Each of two small servo motors in a robot's forearm needs an adapter that holds it and lets its belt be tensioned. The motor has a 40 mm square flange, 5 mm thick, a 30 mm pilot and four M4 clearance holes on a 46 mm circle; its screws go in from behind the flange. The adapter lies on the far side of the wall, in a flat-floored recess 82 mm long and 43 mm high with 20 mm corner radii. Two M4 threads lie there, 64 mm apart on the long middle line, with the motor's shaft midway between them. Round the shaft the floor has a window, 48 mm long and 42 mm high, in which the motor's flange meets the adapter. The belt pulls within about 15° of that line, by up to 250 N, which is 1.5 times its driving force at the motor's peak torque. About 3 mm of adjustment is wanted. The belt's inner edge runs 16 mm above the recess's floor. 800 a year.

The motor's screws come from behind, so the plate must carry the threads. It is laser cut from 5 mm mild steel: an M4 then has seven turns, and a 10 mm screw through the motor's flange ends flush.

Two 4.5 mm slots, 64 mm apart, run along the plate and let it slide 3 mm. The belt lies at most 15° off that line, so nearly all of the slide goes into tension. At 5 kN each and 0.15 friction, the two slot screws hold 1.5 kN against the belt's 250 N.

The plate measures 79 x 42 mm with 19.5 mm corners. It can slide its full travel in the 82 mm recess. The two slot screws keep it square within about 0.5°, as the slots leave them only 0.25 mm each way; the recess's long sides stand 0.5 mm off. The centre hole is 30.3 mm, clear of the pilot.

Its top lies 11 mm below the belt, which leaves room for the screw heads. Zinc plating keeps rust away.

CAD program (CadQuery, mm):

```python
"""Wrist motor plate."""

import cadquery as cq

SERVO_FRAME, SERVO_PILOT, SERVO_BOLTS, SERVO_SCREW = 40, 30, 46, 4
CLEARANCE = {4: 4.5}
MOTOR_PLATE_SPAN = 64
MOTOR_PLATE_THICK, SLOT_TRAVEL = 5, 4

plate = (
    cq.Workplane("XY")
    .box(MOTOR_PLATE_SPAN + 15, SERVO_FRAME + 2, MOTOR_PLATE_THICK, centered=(True, True, False))
    .edges("|Z")
    .fillet(19.5)
    .faces(">Z")
    .workplane(origin=(0, 0, MOTOR_PLATE_THICK))
    .tag("top")
    .hole(SERVO_PILOT + 0.3)
    .workplaneFromTagged("top")
    .rarray(MOTOR_PLATE_SPAN, 1, 2, 1)
    .slot2D(SLOT_TRAVEL - 1 + CLEARANCE[4], CLEARANCE[4])
    .cutThruAll()
    .workplaneFromTagged("top")
    .polarArray(SERVO_BOLTS / 2, 45, 360, 4)
    .hole(SERVO_SCREW)
)

result = plate
```
